Each of the three wrist joints of a robot arm is closed by a screwed cap, and the seam must keep out dust and splashes to IP54. The seam is an oval: two half circles whose centres lie 14 mm apart, joined by straight sides. The cap has a recess 1 mm deep and 91 mm wide for the seal, and stands on a lip outside it; the opening inside is 76 mm wide. Four M3 screws pass through the seam, at x = 30 and x = −44 mm, y = ±30 mm from the joint's axis, which is the centre of one half circle; the other lies at x = −14. Fitters open the caps for repairs. The yearly need is 600.

The cap's lip sets the gap at 1 mm, so the seal only has to be thicker than that and soft. Closed-cell foam, 1.5 mm thick, is squeezed by a third. That closes the seam without bending the cap between its four screws, and the foam takes up no water.

The outline is 90.6 mm wide, 0.2 mm inside the recess on each side, so it drops in without a fold. The opening is 77 mm wide, which keeps the foam 0.5 mm back from the joint's inside. A band 6.8 mm wide remains.

The screws pass through the band in Ø3.4 holes. At least 1.1 mm of foam stays outside each hole and 2.3 mm inside it, so the seal runs on round the screw. The screws also hold the gasket in place, and it needs no glue when a cap is opened.

It is cut from sheet by laser. The shape is flat, and 600 a year need no die.

CAD program (CadQuery, mm):

```python
"""Wrist cap gasket."""

import math
import cadquery as cq

CLEAR = {3: 3.4, 4: 4.5, 5: 5.5, 6: 6.6, 8: 9, 10: 11, 12: 13.5}
CAP_LIP = 1.5
GASKET_T = 1.5
BARREL = 94
OVAL = 14
RIM = (9, 11)
CAP_SCREW = (3, 14)


def polar(radius, angle):
    return radius * math.cos(math.radians(angle)), radius * math.sin(math.radians(angle))


def oval(width, stretch, height):
    """A circle on the axis, drawn out toward -x."""
    return cq.Workplane("XY").center(-stretch / 2, 0).slot2D(stretch + width, width).extrude(height)


def cap_screw_places():
    r = (BARREL - RIM[0]) / 2
    return [(x - OVAL * (x < 0), y) for x, y in (polar(r, a) for a in (45, 135, 225, 315))]


screw_holes = (
    cq.Workplane("XY")
    .pushPoints(cap_screw_places())
    .circle(CLEAR[CAP_SCREW[0]] / 2)
    .extrude(GASKET_T)
)

result = (
    oval(BARREL - 2 * CAP_LIP - 0.4, OVAL, GASKET_T)
    .cut(oval(BARREL - 2 * RIM[0] + 1, OVAL, GASKET_T))
    .cut(screw_holes)
)
```
